We need the member that ties the two long base rails of a luggage conveyor together, four to a machine, 400 a year. Measure everything from its middle.

The rails are 40 mm high and their inner faces stand 956 mm apart. On top, at 424 mm each way, lies the foot of a conveyor side plate, 3 mm thick with a captive M6 nut. Its screw can only come from below. Underneath, some positions take a thin guard held by 4.8 mm tapping screws at 150 and 450 mm each way, another takes cable clips at 150 mm. One part should serve all four places.

At one position levelling feet push up at 370 mm each way, 52 mm to one side of the member, with up to 2400 N each when somebody steps on the machine. At the front position castors push up instead, at 255 mm each way and also 52 mm aside, with up to 750 N each while the machine is moved. Feet and castors sit in 6 mm plates welded under the member. It stands indoors, close to a washed floor.

The rails' height suggests 40 x 40 x 2 square tube in S235, sawn to 956 mm, drilled in a jig and welded between them.

The foot's 2400 N acts 108 mm inside the rail face: 259 N m. With a pilot hole in the wall the section modulus is about 3250 mm³, so the stress is 80 MPa. The 52 mm offset adds 125 N m of twist, about 22 MPa of shear in the closed tube. A castor's 750 N acts 223 mm inside the rail face: 167 N m, so the foot decides.

At 424 mm each way the top wall has a 6.6 mm hole and the bottom wall a 12 mm one. The M6 screw's head passes through the lower hole and clamps only the top wall, so tightening can't crush the tube.

Four 3.8 mm pilots in the bottom wall suit the tapping screws. Every member gets all of them, used or not, so there is one part and one jig. Powder coat protects the outside from the wet floor. It hardly reaches the tube's inside, which the holes underneath open to the damp, so cavity wax is sprayed in through the 12 mm holes once the side plates are screwed on.

The part in CadQuery (millimetres):

```python
"""Cross member."""

import cadquery as cq

WIDTH = 1040
HALF = WIDTH / 2
SKIN = 1.5
TUBE_WALL, TUBE_CORNER = 2, 4
CLEAR = {3: 3.4, 4: 4.5, 5: 5.5, 6: 6.6, 8: 9, 10: 11}  # ISO 273 clearance holes
RIVET_HEAD = 0.5
HEAD_HOLE = {6: 12, 8: 18}  # let a screw's head into a tube, so that only one wall is clamped
PILOT = 3.8
BASE_TUBE = 40
BASE_IN = HALF - SKIN - RIVET_HEAD - BASE_TUBE
BELLY_SCREW_X = (-450, -150, 150, 450)
PLATE_BOLT_X = 424


def bar(length, side, corner):
    return cq.Workplane("XY").box(length, side, side).edges("|X").fillet(corner)


def holes(z, xs, d, reach):
    """Holes that cut reach to each side of the plane at z."""
    return (
        cq.Workplane("XY", origin=(0, 0, z))
        .pushPoints([(x, 0) for x in xs])
        .circle(d / 2)
        .extrude(reach, both=True)
    )


def both(value):
    return (-value, value)


member = bar(2 * BASE_IN, BASE_TUBE, TUBE_CORNER).cut(
    bar(2 * BASE_IN, BASE_TUBE - 2 * TUBE_WALL, TUBE_CORNER - TUBE_WALL)
)
for way, d in ((1, CLEAR[6]), (-1, HEAD_HOLE[6])):
    member = member.cut(holes(way * BASE_TUBE / 2, both(PLATE_BOLT_X), d, TUBE_WALL))
member = member.cut(holes(-BASE_TUBE / 2, BELLY_SCREW_X, PILOT, TUBE_WALL))

result = member
```
